- Holds a robot's camera and the lamp board round it, looking 12.5° upward.
- Datum: a point on the camera's axis; u left, v up, n forward along the axis, in mm.
- Camera: back at n 33, 2 mm screws at (±8.5, 0).
- Lamp board: back at n 36, 2 mm screws at (±16.5, −2.5). Its plug, at (−9.2, 12.3), reaches back to n 29.7, and its leads go on backward. The camera's flat cable goes back at v 12.
- Carrier behind: two upright faces with 2 mm screws, centred at u ±18.3, v 6.3, n 27.3. Two level tabs, 3 wide and 1.6 thick, point forward at u ±12.5, v 3.1, from n 26.7 to 30.3.
- An adhesive antenna, 26 × 6, needs a flat place high up, facing back.
- About 10 g carried; 25 N in a fall.
- Yearly need: 60,000.

The camera's angle should come from the moulding and need no adjustment. A flat ABS plate, 1.6 mm thick, therefore stands square to the camera's axis, and only its two screw ears are cut upright, 12.5° off. Everything is shaped along the axis, even the ears' slots, so the mould opens in a straight pull without slides.

Posts of 3.4 and 6.4 mm bring the camera and lamp board to their two levels.

The carrier's tabs pass through two openings. One has 0.1 mm of play sideways and locates the plate; the other has 0.5 mm and allows for errors in spacing. The tabs set the height, and the screws mustn't fight them. The screws cross their slots 12.5° off, which takes up about 0.54 mm, so the slots are 0.5 mm longer up and down; 0.26 mm of play is left there, against the tabs' 0.1 mm.

A window of 29.5 × 8.4 mm lets the plug's leads and the flat cable through. Above it the plate runs on to v 24, which gives the antenna its flat place.

CAD program (OpenSCAD, mm):

```openscad
/* Camera bracket. Built from the brief's datum, with x = u, y = v and z = n. The EAR and RAIL values are in the robot's upright frame, with y backward and z up, where the datum lies at (0, 0, 41.5); the faces of its ears stand upright in the robot. */

$fn = 96;
EPS = 0.01;

SIDES = [1, -1];  // left, right
DRAFT = 1;
BALL_Z = 41.5;
FACE_TILT = 12.5;  // the camera looks up by this much
PLATE_N = 28;
PLATE_T = 1.6;
CAMERA_N = 33;
FACE_N = 36;
CAMERA_SCREWS = [[8.5, 0], [-8.5, 0]];
FACE_SCREWS = [[16.5, -2.5], [-16.5, -2.5]];
SNUG = 0.05;
PILOT = 1.6;
CLEAR = 2.3;
BOSS_D = 4.4;
RAIL_Z = 50;
RAIL_T = 1.6;
// where the camera bracket is screwed to the carrier
EAR_X = 18.3;
EAR_Y = -25.3;
EAR_Z = 53.6;
EAR_T = 2.7;
TAB_X = 12.5;
TAB_W = 3;
FACE_PLUG = [-9.2, 12.3];

ear_v = (EAR_Y - EAR_T / 2) * sin(FACE_TILT) + (EAR_Z - BALL_Z) * cos(FACE_TILT);
tab_v = (RAIL_Z + RAIL_T / 2 - BALL_Z) / cos(FACE_TILT) - (PLATE_N + PLATE_T / 2) * tan(FACE_TILT);
tab_h = RAIL_T / cos(FACE_TILT) + PLATE_T * tan(FACE_TILT) + 2 * SNUG;

// A drafted round boss, d across at its tip, that widens downward to its root; a negative draft gives a cored hole.
module boss(d, length, draft = DRAFT) {
    translate([0, 0, -length])
        cylinder(h = length, d1 = d + 2 * length * tan(draft), d2 = d);
}

// The cored hole for a thread-forming screw or an insert.
module pilot(depth, d = PILOT) {
    translate([0, 0, EPS])
        boss(d + 0.04, depth + EPS, -0.6);
}

// A closed outline from its left half.
module mirrored(half) {
    polygon(concat(half, [for (i = [len(half) - 1 : -1 : 0]) [-half[i][0], half[i][1]]]));
}

module ears() {
    intersection() {
        for (s = SIDES)
            translate([s * EAR_X, ear_v, PLATE_N - 2])
                cylinder(h = 6, d = 5);
        rotate([FACE_TILT, 0, 0])
            translate([-30, -10, -EAR_Y])
                cube([60, 50, EAR_T]);
    }
}

module plate_outline() {
    difference() {
        // every corner rounded by 1.5, inner and outer
        offset(r = 1.5) offset(r = -3) offset(delta = 1.5)
            mirrored([[14, -8.5], [19.2, -5.5], [19.2, ear_v], [17.5, ear_v + 3], [17.5, 17], [14, 24]]);
        // the lamp board's leads and the camera's flat cable pass here
        translate([0, FACE_PLUG[1]])
            offset(r = 1.5)
                square([29.5 - 3, 8.4 - 3], center = true);
        for (tab = [[SIDES[0], 2 * SNUG], [SIDES[1], 0.5]])
            translate([tab[0] * TAB_X, tab_v])
                square([TAB_W + tab[1], tab_h], center = true);
    }
}

module ear_slot() {
    hull()
        for (s = SIDES)
            translate([0, s * 0.25])
                circle(d = CLEAR);
}

difference() {
    union() {
        translate([0, 0, PLATE_N])
            linear_extrude(height = PLATE_T)
                plate_outline();
        ears();
        for (screws = [[CAMERA_SCREWS, CAMERA_N], [FACE_SCREWS, FACE_N]])
            for (spot = screws[0])
                translate([spot[0], spot[1], screws[1]])
                    boss(BOSS_D, screws[1] - PLATE_N - PLATE_T + EPS);
    }
    for (s = SIDES)
        translate([s * EAR_X, ear_v, PLATE_N - 2])
            linear_extrude(height = 6)
                ear_slot();
    // the camera's pilots go through the plate, the face's end in it
    for (screws = [[CAMERA_SCREWS, CAMERA_N, 5 + EPS], [FACE_SCREWS, FACE_N, 6.5]])
        for (spot = screws[0])
            translate([spot[0], spot[1], screws[1]])
                pilot(screws[2]);
}
```
